- Two of these hold the hip rod of a walking robot above its deck, one on each side. Two a year.
- Datum: the rod's axis. The rod is 2 mm across and is fixed in the post.
- The deck's top face lies 12 mm below the axis. The deck is 3 mm thick and can be cut through. Its front edge is 4.75 mm ahead of the axis.
- The posts' middle planes are 32 mm apart. A spacer runs against each outer face, 17 mm from the robot's middle.
- Behind the axis, keep within 20 mm; a crank turns beyond that.
- Load: when the motor stalls against a jammed foot, a leg pushes on the rod with 12 N, 9.5 mm outside the post's middle plane. Take it as fore and aft.

The leg overhangs, so the nearer post takes more than the 12 N: 12 x 41.5 / 32 = 15.6 N, about 12 mm above the deck. The joint with the deck is the place to watch.

I rout the post from 2 mm maple strip with the grain upright. The column is 9.5 mm wide with a round top and a 2.1 mm hole for the glued rod. Its shoulders stand on the deck and set the rod's height.

A heel reaches 7 mm rearward and makes the foot 16.5 mm long. That gives room for an 11 mm tenon through the deck with 2.75 mm shoulders. The cutter's reliefs leave 8.9 mm at the root, where the stress is about 8 MPa. Without the heel, the same shoulders would leave a 4 mm tenon, 1.9 mm at the reliefs, and, with no help from the shoulders, about 170 MPa, more than maple stands.

The heel slopes up into the column, with a 1.2 mm radius that the cutter can reach.

The model, in build123d:

```python
"""Hip post. x runs up from the hip rod, y rearward. Its shoulders stand on the deck and set the rod's height."""

from build123d import *

STICK_W, STICK_T = 9.5, 2
PIN_D = 2
GLUE_PLAY = 0.1
LEAD_IN = 0.3
ROOT_RELIEF_D = 2.1
PIN_GLUED = PIN_D + GLUE_PLAY
DECK_T, DECK_TOP = 3, 26
POST_TOP = 4.5
POST_HEEL, HEEL_H = 7, 2  # braces the post against a stalled motor
POST_TENON = 11
HIP_P = Vector(145.5, 38)
INNER_R = 1.2  # what the cutter leaves in a corner
POST_U = HIP_P.X - POST_HEEL / 2


def drill(holes, thickness, both=False):
    """Holes (x, y, diameter) through the plate in hand, each with its lead-in on top or on both faces."""
    for x, y, d in holes:
        for turn in (0, 180) if both else (0,):
            with Locations(Pos(x, y) * Rot(turn, 0, 0) * Pos(0, 0, thickness / 2)):
                CounterSinkHole(d / 2, d / 2 + LEAD_IN, counter_sink_angle=90)


def tenon(width, height):
    """It stands on a shoulder along x, with a relief in each root."""
    with BuildSketch(mode=Mode.PRIVATE) as section:
        Rectangle(width, height, align=(Align.CENTER, Align.MIN))
        chamfer(section.vertices().group_by(Axis.Y)[-1], LEAD_IN)
        with Locations((0, ROOT_RELIEF_D / 2)), GridLocations(width, 0, 2, 1):
            Circle(ROOT_RELIEF_D / 2, mode=Mode.SUBTRACT)
    return section.sketch


sole, crown, edge = DECK_TOP - HIP_P.Y, POST_TOP - STICK_W / 2, STICK_W / 2
heel, instep = edge + POST_HEEL, sole + POST_HEEL
with BuildPart() as post:
    with BuildSketch() as outline:
        Polygon((sole, -edge), (crown, -edge), (crown, edge), (instep, edge), (sole + HEEL_H, heel), (sole, heel), align=None)
        fillet(outline.vertices().sort_by_distance((instep, edge, 0))[0], INNER_R)
        with Locations((crown, 0)):
            Circle(edge)
        with Locations((sole, HIP_P.X - POST_U)):
            add(tenon(POST_TENON, DECK_T), rotation=90)
    extrude(amount=STICK_T / 2, both=True)
    drill([(0, 0, PIN_GLUED)], STICK_T)

result = post.part
```
